- Closes the rear of a small robot's body over its circuit board. Datum: body's middle; x left, y back, z up, mm. Body 85 wide, 70 high; shell starts at y 4.6.
- Four 2 mm screws from behind, seats at y 19: (x, z) ±13, 30.2 and ±36.5, −30.2.
- Two sockets reach to x 42 on the left: mini USB centred y 33.6, z −5.8, 3.9 x 7.7 high; charging jack y 19 to 30, centred z −21.8, 9 high. Both stay usable when closed.
- Push switch, 8 mm cube, plunger down through the floor at x −11, y 23.3; foot of plunger 4 x 3.5. The board's face at y 19 lies just ahead of it.
- Leg leads pass the floor near x 7 and −26, as far back as y 12.5, and sway.
- Collars Ø11.6: shoulders at y 0, z 20.5, with a gear cover to y 9.4; hips at x ±22, y 0.
- Wiring reaches y 46 at mid-height; room ends at y 60.
- Classroom handling, up to 50 °C. 40 a year.

A light cover at this volume is printed: ABS, 1 mm walls, standing on its floor. The curved back leans out by up to 55° just above the floor; whether that prints without outside supports is to be tested.

From the side the back is a parabola. It leaves roof and floor at y 28.7 and crowns at 53.5, which clears the wiring at 46 where it reaches furthest. Four wells lead the screws down to their seats at y 19. Each is webbed to roof or floor and keeps 2 mm under the screw's head.

The sockets end 0.5 mm behind the outer face, so a plug goes home before its grip meets the wall. Their windows, 5.5 x 8.6 and 12.4 x 10 mm, clear the sockets' bodies. The shell has to be hooked over them at a slight angle and swung shut.

The switch needs no screw. It slides in from the front under two ribs with 1.2 mm ledges, which reach 0.9 mm over it, its plunger running along a slot in the floor, and the board shuts it in. Two 16 mm wide slots, round at the corners and ending at y 15, let the leg leads sway.

The part in FreeCAD (millimetres):

```python
"""Back shell."""

import math
import FreeCAD as App
import Part
from FreeCAD import Vector

HIP_X = 22
LEG_TOP = 49
TORSO_Z = 86.5  # middle of the torso
SHOULDER_Z = 107
PILOT = 1.6
CLEAR = 2.3
BOSS_D, HEAD_ROOM, UNDER_HEAD = 5, 4.6, 2  # boss, counterbore, and the floor under a screw's head
SERVO_L = 22.3
SERVO_AXIS = 5.9
SERVO_UP = 6.8
EAR_PITCH = 27.8
COLLAR_D = 11.6
COLLAR_H = 4
SERVO_MID = SERVO_AXIS - SERVO_L / 2
EAR_HOLES = (SERVO_MID + EAR_PITCH / 2, SERVO_MID - EAR_PITCH / 2)
COLLAR_TOP = SERVO_UP + COLLAR_H
POCKET_L = 23.8
PILOT_WALL = 1  # between an ear screw's pilot and the pocket or its groove
POCKET_FAR = EAR_HOLES[1] + PILOT / 2 + PILOT_WALL
POCKET_MID = POCKET_FAR + POCKET_L / 2
HORN_FACE = COLLAR_TOP + 2.6  # the arms' face toward the servo
TORSO_W, TORSO_H = 85, 70
WALL = 1  # of the covers
BACK_Y, BACK_END_Y = 53.5, 28.7  # the back's crown, and where it meets roof and floor
BAND_W = 9.2
USB_Z, JACK_Z = -5.8, -21.8
USB_WINDOW = ((31, 36.5), (USB_Z - 4.3, USB_Z + 4.3))  # y and z; mini USB
JACK_WINDOW = ((18.3, 30.7), (JACK_Z - 5, JACK_Z + 5))  # y and z; 5.5 x 2.1 plug
SHOULDER_OPENING, HIP_OPENING = 22, COLLAR_D + 1
ANKLE_LEAD_SLOT, SLOT_CORNER = (16, 15), 3  # width, and its rear end, which keeps the lead short of the board's pins
HIP_SEAT = LEG_TOP + HORN_FACE - TORSO_Z
SHOULDER_UP = SHOULDER_Z - TORSO_Z
RIB = 1.2
BOX_WALL = 1.6
HIP_POCKET_DEPTH, HIP_GABLE_Y = 10, 5.5
WELL_D = 7  # round a sunk screw of a cover
ROOF_POSTS = [(s * 13, 30.2) for s in (1, -1)]
BOARD_FACE = 19
BOARD_HOLE_X = 36.5
BOARD_HOLE_DOWN = -30.2
BACK_SCREWS = ROOF_POSTS + [(s * BOARD_HOLE_X, BOARD_HOLE_DOWN) for s in (1, -1)]
FINGER = (3, 2, 5.2)
GABLE_BAR_UP = 4.8  # how far along the sloping rear of a hip servo's pocket a leg's lead is tied
SWITCH_X = -11
SWITCH_Y = 23.3
SWITCH_W = 8
PLUNGER_FOOT = (4, 3.5, 2.5)
SWITCH_PLAY = 0.3
SWITCH_LEDGE = 0.9
X, Y, Z = Vector(1, 0, 0), Vector(0, 1, 0), Vector(0, 0, 1)


def both(size, middle=0):
    return middle - size / 2, middle + size / 2


def block(xs, ys, zs):
    """A box between three pairs of limits."""
    length, width, height = (abs(b - a) for a, b in (xs, ys, zs))
    return Part.makeBox(length, width, height, Vector(min(xs), min(ys), min(zs)))


def rod(start, way, d, length):
    """A cylinder from start along way."""
    return Part.makeCylinder(d / 2, length, Vector(*start), way)


def frame_bar(s):
    """Where a leg's lead is tied inside the body, above its slot in the floor."""
    slope = (X + Y).normalize()
    inside = Vector(s * (HIP_X + POCKET_MID) - POCKET_L / 2, HIP_GABLE_Y, HIP_SEAT + (HIP_POCKET_DEPTH - FINGER[2]) / 2) + slope * GABLE_BAR_UP
    return inside + Z.cross(slope) * (FINGER[1] / 2)


def cover_openings():
    # half of each opening round a servo's output
    openings = [rod((-TORSO_W, 0, SHOULDER_UP), X, SHOULDER_OPENING, 2 * TORSO_W)]
    for s in (1, -1):
        openings.append(rod((s * HIP_X, 0, -TORSO_H / 2), Z, HIP_OPENING, WALL))
    return openings


def back_profile(inset):
    """The back from the side: a parabola between roof and floor."""
    half, bulge = TORSO_H / 2, BACK_Y - BACK_END_Y
    end, crown = BACK_END_Y - inset * math.hypot(1, 2 * bulge / half), BACK_Y - inset
    top, front = half - inset, BAND_W / 2
    rear = crown - (crown - end) * (top / half) ** 2  # where the parabola meets roof and floor
    straight = Part.makePolygon([Vector(0, rear, top), Vector(0, front, top), Vector(0, front, -top), Vector(0, rear, -top)])
    curve = Part.BezierCurve()
    curve.setPoles([Vector(0, rear, -top), Vector(0, 2 * crown - rear, 0), Vector(0, rear, top)])
    return Part.Face(Part.Wire(straight.Edges + [curve.toShape()]))


def extrude_both(face, amount):
    """The face extruded by amount to each side."""
    return face.extrude(X * amount).fuse(face.extrude(X * -amount)).removeSplitter()


floor, room = WALL - TORSO_H / 2, SWITCH_W + 2 * SWITCH_PLAY
ledge = floor + SWITCH_W + SWITCH_PLAY

inside = extrude_both(back_profile(WALL), TORSO_W / 2 - WALL)
kept = []
for x, z in BACK_SCREWS:  # screw wells, webbed to roof and floor
    kept.append(rod((x, BOARD_FACE, z), Y, WELL_D, BACK_Y))
    kept.append(block(both(BOSS_D, x), (BOARD_FACE, BACK_Y), (z, math.copysign(TORSO_H / 2, z))))
for s in (1, -1):  # two ribs for the switch
    kept.append(block((SWITCH_X + s * (SWITCH_W / 2 - SWITCH_LEDGE), SWITCH_X + s * (room / 2 + RIB)), (BOARD_FACE + SWITCH_PLAY, BACK_Y), (floor, ledge + BOX_WALL)))
inside = inside.cut(kept)

back = extrude_both(back_profile(0), TORSO_W / 2).cut(inside)

cuts = []
for x, z in BACK_SCREWS:
    cuts.append(rod((x, BOARD_FACE, z), Y, CLEAR, UNDER_HEAD))
    cuts.append(rod((x, BOARD_FACE + UNDER_HEAD, z), Y, HEAD_ROOM, BACK_Y))
for ys, zs in (USB_WINDOW, JACK_WINDOW):
    cuts.append(block((TORSO_W / 2 - WALL, TORSO_W / 2), ys, zs))
cuts += cover_openings()
for s in (1, -1):  # slots for the ankles' leads, under their ties
    slot = block(both(ANKLE_LEAD_SLOT[0], round(frame_bar(s).x)), both(2 * ANKLE_LEAD_SLOT[1]), (floor - WALL, floor))
    cuts.append(slot.makeFillet(SLOT_CORNER, [e for e in slot.Edges if e.BoundBox.ZLength > WALL / 2]))
# the switch slides in under the ribs' ledges, its plunger along a slot, and the board shuts it in
cuts.append(block(both(room, SWITCH_X), both(room, SWITCH_Y), (floor, ledge)))
cuts.append(block(both(PLUNGER_FOOT[0] + 2 * SWITCH_PLAY, SWITCH_X), (0, SWITCH_Y + PLUNGER_FOOT[1] / 2 + 2 * SWITCH_PLAY), (floor - WALL, floor)))

result = back.cut(cuts).removeSplitter()
Part.show(result)
```
